Moving body of a linear axis, 300 a year. Datum: middle of the load face; x along, y across, depths below.

- Six rollers Ø42 x 19, 43 deep, x −135/0/135, y ±85, each under a 3.5 ring. Far pins: Ø12, then M10 thread. Near pins: Ø10 journals, nuts sunk.
- Clear ribs and rods (y ±48 to ±66, 32 deep), rack (y −33 to −9, 25 deep), floor (46 deep), outer ledges (59 deep).
- Tooling: six M6 on 100 x 120, x −150/−50/50, y ±60.
- Drive at x 125, y 10.2: tongue 69.94 x 66 x 15, sliding 2 toward the rack and 6 away; four M6 on 70 x 110; two M8 push screws, 10 deep, x ±24 from it; Ø46.4 pinion passes through.
- Felt pinion Ø42 x 18 at x 25, y 8, on an M6 axle.
- Felts 4 thick and M4-screwed covers at both ends; oil enters from the far side.
- Sensor flag: two M4, x 47.5/87.5, y 83.
- Load: 75 kg, 1.55 kN thrust.

Nearly every face locates something, so I mill the carriage from 6061-T6 plate. Both rows of roller seats are bored in one set-up, which keeps them parallel.

The rollers set the outline. They reach 106 mm from the centreline; 1.5 mm of clearance and a 2.5 mm wall make the width 220. Lengthwise they span 312; 2 mm of clearance and a 12 mm wall at each end bring it to 340. The height of 56 stops 3 mm above the beam's ledges, and the skirt shields the rollers from dust at the side. It doesn't from below: the beam ends at y ±80 and the skirt begins at ±104, so the bays stay open there, 24 mm wide.

The roof over the rollers is 30 mm thick. On the near side, wells 16 deep sink the nuts and leave 14 mm for the journals. Over the rack 22 mm remain, with 3 mm of air below; where the drive's slot, 16 deep, overlaps the rack's tunnel, only 6 mm remain.

The drive's slot is 70 x 74 mm: close along the travel, where it takes the thrust, and long across it for setting the mesh. A Ø58 hole lets the pinion through at either end of that movement. Pockets underneath save mass, and drilled ways lead the oil to the felts.

The model, in CadQuery:

```python
"""Carriage. Origin in the middle of the load face."""

from math import pi, radians, tan
import cadquery as cq

PITCH = {3: 0.5, 4: 0.7, 5: 0.8, 6: 1.0, 8: 1.25, 10: 1.5}
CLEARANCE = {3: 3.4, 4: 4.5, 5: 5.5, 6: 6.6, 8: 9.0, 10: 11.0}
TAP_DRILL = {3: 2.5, 4: 3.3, 5: 4.2, 6: 5.0, 8: 6.8, 10: 8.5}
NIPPLE_M6 = (6, 7)
NIPPLE_M10 = (10, 11)
NIPPLE_PITCH = 1
LEAD_IN = 0.5
RIB_FOOT = 48
ROD_D = 10
ROD_Y = 61
ROD_Z = 96
MODULE = 2
TOOTH_PITCH = 20 / 3
RACK_W = 24
RACK_BACK_Y = -33
PITCH_LINE_Y = RACK_BACK_Y + RACK_W - MODULE
PINION_TEETH = 20
LEAD = PINION_TEETH * TOOTH_PITCH
PINION_R = LEAD / (2 * pi)
CARRIAGE_TOP = 139
CARRIAGE_L, CARRIAGE_W, CARRIAGE_H, CARRIAGE_CHAMFER = 340, 220, 56, 4
LOAD_HOLES = [(x, y) for x in (-150, -50, 50) for y in (-60, 60)]
LOAD_THREAD, LOAD_DEPTH = 6, 15
KEEL_DEPTH, ROOF_DEPTH, RACK_ROOF_DEPTH = 44, 30, 22
TUNNEL_IN, TUNNEL_OUT = RIB_FOOT - 1, ROD_Y + ROD_D / 2 + 2
RACK_TUNNEL_Y = (RACK_BACK_Y - 3, RACK_BACK_Y + RACK_W + 3)
END_WALL, SKIRT, POCKET_R = 12, 6, 10  # pockets underneath
KEEL_POCKET_X, KEEL_POCKET_Y = (END_WALL - CARRIAGE_L / 2, -4), TUNNEL_IN - SKIRT
ROLLER_X, ROLLER_Y = (-135, 0, 135), 85
ROLLER_BORE = 12
ROLLER_ROOM_D = 45
ROD_DEPTH = CARRIAGE_TOP - ROD_Z
WELL_D, WELL_DEPTH = 36, 16
PIN_THREAD = 10
PIN_SEAT_DEPTH = 4.5
PIN_THREAD_DEPTH = 23
JOURNAL_D = PIN_THREAD
COVER_SCREW_Y, COVER_SCREW_DEPTH, COVER_THREAD_DEPTH = 91, 44.5, 7.5
WIPER_T = 4
WIPER_H = 20
WIPER_OUT = 83
WIPER_R = 5
WIPER_INSIDE_R = 2
WICK_W, WICK_DEPTH = 8, 10  # the felt's bridge holds the oil and carries it to both rods
WICK_FEED_X, WICK_FEED_Y, WICK_FEED_DEPTH, WICK_FEED_D = 160, WIPER_OUT - WICK_W / 2, 22, 3  # from a nipple in the far side
NIPPLE_THREAD_DEPTH, OIL_WAY_PAST = 9, 2
FLAG_X, FLAG_Y = ROLLER_X[2] / 2, 95  # hangs from the roof of the far bay, between two rollers
FLAG_SCREW_PITCH = 40
FLAG_SCREW_IN = 12
FLAG_THREAD_DEPTH = 10
FLAG_SCREWS = [(way * FLAG_SCREW_PITCH / 2, -FLAG_SCREW_IN) for way in (-1, 1)]
DRIVE_X, DRIVE_Y = 125, PITCH_LINE_Y + PINION_R
MOUNT_SCREWS = [(x, y) for x in (-35, 35) for y in (-55, 55)]
MOUNT_SHIFT = 2  # adjustment of the mesh, each way
TONGUE_L = 70
TONGUE_W = 66
TONGUE_H = 15
TONGUE_R = 9
MESH_CLEAR = 6  # the drive is lowered this far from the rack
GUIDE_W, GUIDE_Y = TONGUE_W + MOUNT_SHIFT + MESH_CLEAR, DRIVE_Y + (MESH_CLEAR - MOUNT_SHIFT) / 2
GUIDE_DEPTH, PINION_ROOM_D = TONGUE_H + 1, 58
PUSH_X = (-24, 24)
PUSH_DEPTH = 10
PUSH_THREAD = 8
PUSH_THREAD_L = 20
FELT_TEETH = 18
FELT_X, FELT_Y = DRIVE_X - 15 * TOOTH_PITCH, PITCH_LINE_Y + FELT_TEETH * TOOTH_PITCH / (2 * pi)
FELT_ROOM_D, FELT_ROOF_DEPTH, FELT_FEED_DEPTH = 48, 25.5, 10
AXLE_THREAD = 6
AXLE_THREAD_DEPTH = 10.5
OIL_WAYS = [*[(NIPPLE_M6, end * WICK_FEED_X, WICK_FEED_Y, WICK_FEED_DEPTH) for end in (-1, 1)], (NIPPLE_M10, FELT_X, FELT_Y, FELT_FEED_DEPTH)]  # nipple, x, y that it reaches, depth


def half_section(points):
    """Half the section of a round piece, as (radius, z), ready to revolve about z."""
    return cq.Workplane("XZ").polyline(points).close()


def drill_depth(thread, depth):
    """Full-diameter depth of the core hole under a blind thread."""
    return depth + 1.5 * PITCH[thread] + 0.2


def blind_hole(d, depth, drill, drilled):
    """The room of a hole that goes down from z = 0, drilled deeper than it is reamed or tapped."""
    return half_section([(0, 0), (d / 2, 0), (d / 2, -depth), (drill / 2, -depth), (drill / 2, -drilled), (0, -drilled - drill / 2 / tan(radians(59)))]).revolve(360, (0, 0, 0), (0, 1, 0))


def drilled_hole(d, depth):
    return half_section([(0, 0), (d / 2, 0), (d / 2, -depth), (0, -depth - d / 2 / tan(radians(59)))]).revolve(360, (0, 0, 0), (0, 1, 0))


def tapped_hole(thread, depth):
    return blind_hole(thread, depth, TAP_DRILL[thread], drill_depth(thread, depth))


def seat(d, depth):
    """The room of a bore with a lead-in, that goes down from z = 0."""
    return half_section([(0, 0), (d / 2 + LEAD_IN, 0), (d / 2, -LEAD_IN), (d / 2, -depth), (0, -depth)]).revolve(360, (0, 0, 0), (0, 1, 0))


def placed(hole, points, axis=(1, 0, 0), angle=0):
    """The room of a hole, turned about an axis and set at each of the points."""
    return cq.Workplane().newObject([hole.val().moved(cq.Location(p, axis, angle)) for p in points])


def wiper_pocket():
    """A pad at each rod, and the bridge over the ribs and the rack, about x = 0."""
    top, inner, front = WIPER_H / 2 - ROD_DEPTH, WIPER_OUT - WICK_W, ROD_Y - WIPER_R
    half = [(inner, -WICK_DEPTH - WICK_W), (inner, top), (front, top), (front, top - WIPER_H), (WIPER_OUT, top - WIPER_H), (WIPER_OUT, -WICK_DEPTH)]

    def inside(edge):
        return abs(abs(edge.Center().y) - inner) < 0.01

    return (
        cq.Workplane("YZ")
        .polyline(half + [(-y, z) for y, z in half[::-1]])
        .close()
        .extrude(WIPER_T, both=True)
        .edges("|X")
        .filter(lambda e: not inside(e))
        .fillet(WIPER_R)
        .edges("|X")
        .filter(inside)
        .fillet(WIPER_INSIDE_R)
    )


under, side = cq.Workplane("XY", origin=(0, 0, -CARRIAGE_H)), CARRIAGE_W / 2
guide_side = GUIDE_Y + GUIDE_W / 2
carriage = (
    under.box(CARRIAGE_L, CARRIAGE_W, CARRIAGE_H, centered=(True, True, False))
    .edges("|Z")
    .chamfer(CARRIAGE_CHAMFER)
    .faces(">Z")
    .edges()
    .chamfer(CARRIAGE_CHAMFER)
)

# channel over the beam's floor
carriage = carriage.cut(under.rect(CARRIAGE_L, 2 * TUNNEL_OUT).extrude(CARRIAGE_H - KEEL_DEPTH))

# tunnels for the ribs, bays for the rollers
bay_h = CARRIAGE_H - ROOF_DEPTH
for way in (-1, 1):
    carriage = (
        carriage.cut(under.moveTo(0, way * (TUNNEL_IN + TUNNEL_OUT) / 2).rect(CARRIAGE_L, TUNNEL_OUT - TUNNEL_IN).extrude(bay_h))
        .cut(
            under.moveTo(0, way * (TUNNEL_IN + side - SKIRT) / 2)
            .rect(CARRIAGE_L - 2 * END_WALL, side - SKIRT - TUNNEL_IN)
            .extrude(bay_h)
            .edges("|Z")
            .fillet(POCKET_R)
        )
        .cut(under.pushPoints([(x, way * ROLLER_Y) for x in ROLLER_X]).circle(ROLLER_ROOM_D / 2).extrude(bay_h))
    )

# tunnel for the rack, and a pocket in the keel
carriage = carriage.cut(
    under.moveTo(0, sum(RACK_TUNNEL_Y) / 2).rect(CARRIAGE_L, RACK_TUNNEL_Y[1] - RACK_TUNNEL_Y[0]).extrude(CARRIAGE_H - RACK_ROOF_DEPTH)
).cut(
    under.moveTo(sum(KEEL_POCKET_X) / 2, (RACK_TUNNEL_Y[0] + KEEL_POCKET_Y) / 2)
    .rect(KEEL_POCKET_X[1] - KEEL_POCKET_X[0], KEEL_POCKET_Y - RACK_TUNNEL_Y[0])
    .extrude(CARRIAGE_H - RACK_ROOF_DEPTH)
    .edges("|Z")
    .fillet(POCKET_R)
)

# room for the felt pinion
carriage = carriage.cut(under.moveTo(FELT_X, FELT_Y).circle(FELT_ROOM_D / 2).extrude(CARRIAGE_H - FELT_ROOF_DEPTH))
# its axle's thread, drilled on into the oil way
axle_hole = blind_hole(AXLE_THREAD, AXLE_THREAD_DEPTH, TAP_DRILL[AXLE_THREAD], FELT_ROOF_DEPTH - FELT_FEED_DEPTH)
carriage = carriage.cut(placed(axle_hole, [(FELT_X, FELT_Y, -FELT_ROOF_DEPTH)], (1, 0, 0), 180))

# guides the gearbox plate's tongue
carriage = carriage.cut(
    cq.Workplane("XY").moveTo(DRIVE_X, GUIDE_Y).rect(TONGUE_L, GUIDE_W).extrude(-GUIDE_DEPTH).edges("|Z").fillet(TONGUE_R)
)
carriage = carriage.newObject(carriage.faces(">Z").val().innerWires()[0].Edges()).chamfer(LEAD_IN)
carriage = carriage.cut(under.moveTo(DRIVE_X, GUIDE_Y).circle(PINION_ROOM_D / 2).extrude(CARRIAGE_H))

# wells for the adjusting pins' nuts
carriage = carriage.cut(placed(seat(WELL_D, WELL_DEPTH), [(x, -ROLLER_Y, 0) for x in ROLLER_X]))
# seats of their journals
carriage = carriage.cut(placed(seat(JOURNAL_D, ROOF_DEPTH - WELL_DEPTH), [(x, -ROLLER_Y, -ROOF_DEPTH) for x in ROLLER_X], (1, 0, 0), 180))
# seats of the fixed pins
fixed_pins = [(x, ROLLER_Y, -ROOF_DEPTH) for x in ROLLER_X]
carriage = carriage.cut(placed(seat(ROLLER_BORE, PIN_SEAT_DEPTH), fixed_pins, (1, 0, 0), 180))
carriage = carriage.cut(placed(tapped_hole(PIN_THREAD, PIN_THREAD_DEPTH), fixed_pins, (1, 0, 0), 180))

carriage = carriage.cut(placed(tapped_hole(LOAD_THREAD, LOAD_DEPTH), [(x, y, 0) for x, y in LOAD_HOLES]))
carriage = carriage.cut(placed(tapped_hole(6, LOAD_DEPTH), [(DRIVE_X + x, DRIVE_Y + y, 0) for x, y in MOUNT_SCREWS]))

for end in (-1, 1):
    end_x = end * CARRIAGE_L / 2
    carriage = carriage.cut(wiper_pocket().translate((end_x, 0, 0)))
    # from the oil way into the felt
    wick_feed = drilled_hole(WICK_FEED_D, CARRIAGE_L / 2 - WICK_FEED_X)
    carriage = carriage.cut(placed(wick_feed, [(end_x, WICK_FEED_Y, -WICK_FEED_DEPTH)], (0, 1, 0), end * 90))
    cover_screws = [(end_x, way * COVER_SCREW_Y, -COVER_SCREW_DEPTH) for way in (-1, 1)]
    carriage = carriage.cut(placed(tapped_hole(4, COVER_THREAD_DEPTH), cover_screws, (0, 1, 0), end * 90))

# push screws
push_screws = cq.Workplane("XZ", origin=(DRIVE_X, side, -PUSH_DEPTH)).pushPoints([(x, 0) for x in PUSH_X])
carriage = carriage.cut(push_screws.circle(CLEARANCE[PUSH_THREAD] / 2).extrude(side - guide_side - PUSH_THREAD_L))
carriage = carriage.cut(push_screws.circle(PUSH_THREAD / 2).extrude(side - guide_side + 1))

for (size, _), x, y, depth in OIL_WAYS:
    oil_way = blind_hole(size, NIPPLE_THREAD_DEPTH, size - NIPPLE_PITCH, side - y + OIL_WAY_PAST)
    carriage = carriage.cut(placed(oil_way, [(x, side, -depth)], (1, 0, 0), -90))

flag_screws = [(FLAG_X + x, FLAG_Y + y, -ROOF_DEPTH) for x, y in FLAG_SCREWS]
carriage = carriage.cut(placed(tapped_hole(4, FLAG_THREAD_DEPTH), flag_screws, (1, 0, 0), 180))

result = carriage
```
